- Closes the front of a sealed housing, 614 x 92 mm, and carries its connections.
- Datum: middle of the lower edge, seen from outside; x to the right, z up.
- Housing threads: M3 at x 0, ±100, ±200, ±300, z 3.5 and 82. Inside them a 2 mm O-ring lies in a groove 1.5 mm deep.
- Outside: M5 earth point at −282, 17; M25 conduit elbow (190 g) at −205, 29; M12 data socket at 262, 26; M4 conduit eye at −30, 62.
- Inside: a circuit board with M3 fixings at x 75 and 185, z 21 and 65; M3 cable-tie mounts at −205, 215 and 257, all z 65.
- Splashes and dust outside, dry air inside.
- 40 needed yearly.

The cover has to press evenly on an O-ring and hold fittings that get tugged. A flat 3 mm sheet of 5052, cut by laser, does both; at 40 a year its many holes cost only cutting and drilling time.

It bears metal to metal on the housing, so the groove's depth sets the O-ring's squeeze and not the screws' torque. Fourteen 3.4 mm holes at 100 mm spacing lie outside the seal and need no sealing of their own.

The elbow's hole is 25.5 mm and the socket's 12.5 mm, half a millimetre over their threads; both fittings bring their own seals. The board and the tie mounts stand on studs pressed into seven 3 mm holes. Flush pressed studs fill their holes, where through screws would each need a sealing washer. The earth point is such a stud too, M5 in a 5 mm hole. Only the conduit eye hangs on a through screw, put in from inside through a 4.5 mm hole, with a sealing washer under its head.

The model, in OpenSCAD:

```openscad
// Bridge cover, drawn lying on its inside: y runs up from the lower edge, and z = 3 is the outside.
//
// The fittings' heights are given over the floor, where the lower edge lies at BRIDGE_Z.

$fn = 96;

CLEAR_M3 = 3.4;
CLEAR_M4 = 4.5;
GAP = 430;
ARM = 92;
ARM_L = 460;
HEAD_Z = 922;
HEAD_W = GAP + 2 * ARM;
BRIDGE_Z = HEAD_Z + ARM_L;
BRIDGE_H = 92;
WALL = 10;
COVER_T = 3;  // the covers bear on the metal, with their screws outside the seals
COVER_EDGE = 3.5;
BRIDGE_COVER_SCREWS = [for (k = [-3:3], y = [COVER_EDGE, BRIDGE_H - WALL]) [100 * k, y]];
ELBOW_AT = [-205, 1411];
CONDUIT_THREAD = 25;  // M25 x 1.5
EARTH_AT = [-282, 1399];
DATA_AT = [262, 1408];
EYE_AT = [-30, 1444];
BRIDGE_TIES = [for (x = [-205, 215, 257]) [x, 1447]];  // flush studs, with a tie mount for the leads on each
CONTROL_AT = [130, 1425];
CONTROL_HOLES = [for (x = [-55, 55], y = [-22, 22]) [x, y]];
CONTROL_POSTS = [for (p = CONTROL_HOLES) CONTROL_AT + p];

module holes(points, d) {
    for (p = points)
        translate(p) circle(d = d);
}

module plate(w, h, r) {
    offset(r = r) square([w - 2 * r, h - 2 * r], center = true);
}

module bridge_cover() {
    linear_extrude(COVER_T)
        difference() {
            translate([0, BRIDGE_H / 2]) plate(HEAD_W, BRIDGE_H, 1);
            holes(BRIDGE_COVER_SCREWS, CLEAR_M3);
            translate([0, -BRIDGE_Z]) {
                holes([ELBOW_AT], CONDUIT_THREAD + 0.5);
                holes([EARTH_AT], 5);
                holes([DATA_AT], 12.5);
                holes([EYE_AT], CLEAR_M4);
                holes(concat(CONTROL_POSTS, BRIDGE_TIES), 3);
            }
        }
}

bridge_cover();
```
